Three flat cable bands end at a moving wafer table, where each plugs into a lead. We want one piece that backs the band clamp and carries the three sockets, under a sheet-metal hood 3 mm thick.

Datum: the hood's underside, midway between the clamp's two screws; y along the clamp, x toward the sockets.

- Clamp, from below: 14 x 67 mm, with a 53 mm wide slot for the bands. Its M3 screws, at y ±30, go on up into threads in the hood.
- Sockets, from below: 14 x 14 x 7 mm, held by M3 x 12 screws at (17, -8.5), (22, 6) and (27, 20.5).
- Earth: an M4 screw at (25, -20.5), with a cable ring under its head, goes up into the hood and must clamp solidly against it.
- The bands roll down to a tray floor 104 mm below the hood, at a radius of 30 mm or more.

Load 1 to 2 N. Clean room, 20 ±1 °C; 20 a year.

A bar, a shelf and a boss cover the three jobs. They are milled as one piece from 6061-T6, which conducts the earth current, and anodised with the earthed faces masked.

The bar matches the clamp, 14 x 67 mm, and is 8 mm thick. The clamp's long screws pass through it into the hood, so one pair holds both. With 4 mm bands the loop's radius is then about (104 - 8 - 4) / 2 = 46 mm, well over the 30 mm asked.

The shelf for the sockets is only 4.5 mm thick. A 12 mm screw passes 7 mm of socket and 4.5 mm of shelf and stands 0.5 mm through; the 3.5 mm left below the hood gives it room. The shelf is as wide as the bands' slot, 53 mm, and ends 4 mm past the last screw.

At the earth screw the shelf would bend if it were pulled up to the hood. A 10 mm boss of the full 8 mm height fills the gap there, so the ring is clamped through solid metal.

The model, in OpenSCAD:

```openscad
// X hanger, hood upward. z = 0 is the lower face, where clamp and sockets seat;
// the brief's datum, the hood's underside, is at z = 8.

$fn = 96;

M3_HOLE = 3.4;
M4_HOLE = 4.5;
CLAMP_L = 67;
CLAMP_W = 14;
CLAMP_SLOT = 53;
BAND_LANES = [-8.5, 6, 20.5];
EARTH_LANE = -20.5;
SHELF_L = 31;
SHELF_T = 4.5;
X_HANGER_H = 8;
CLAMP_HOLES = [for (s = [-1, 1]) [0, s * 30]];
SOCKET_EYES = [for (i = [0 : 2]) [17 + 5 * i, BAND_LANES[i]]];
EARTH = [25, EARTH_LANE];
eps = 0.01;

module holes(points, d) {
    for (p = points)
        translate([p[0], p[1], -eps])
            cylinder(d = d, h = X_HANGER_H + 2 * eps);
}

difference() {
    union() {
        translate([-CLAMP_W / 2, -CLAMP_L / 2, 0])
            cube([CLAMP_W, CLAMP_L, X_HANGER_H]);
        // shelf for the bands' sockets
        translate([0, -CLAMP_SLOT / 2, 0])
            cube([SHELF_L, CLAMP_SLOT, SHELF_T]);
        translate(EARTH)
            cylinder(r = 5, h = X_HANGER_H);
    }
    holes(CLAMP_HOLES, M3_HOLE);
    holes(SOCKET_EYES, 3);
    holes([EARTH], M4_HOLE);
}
```
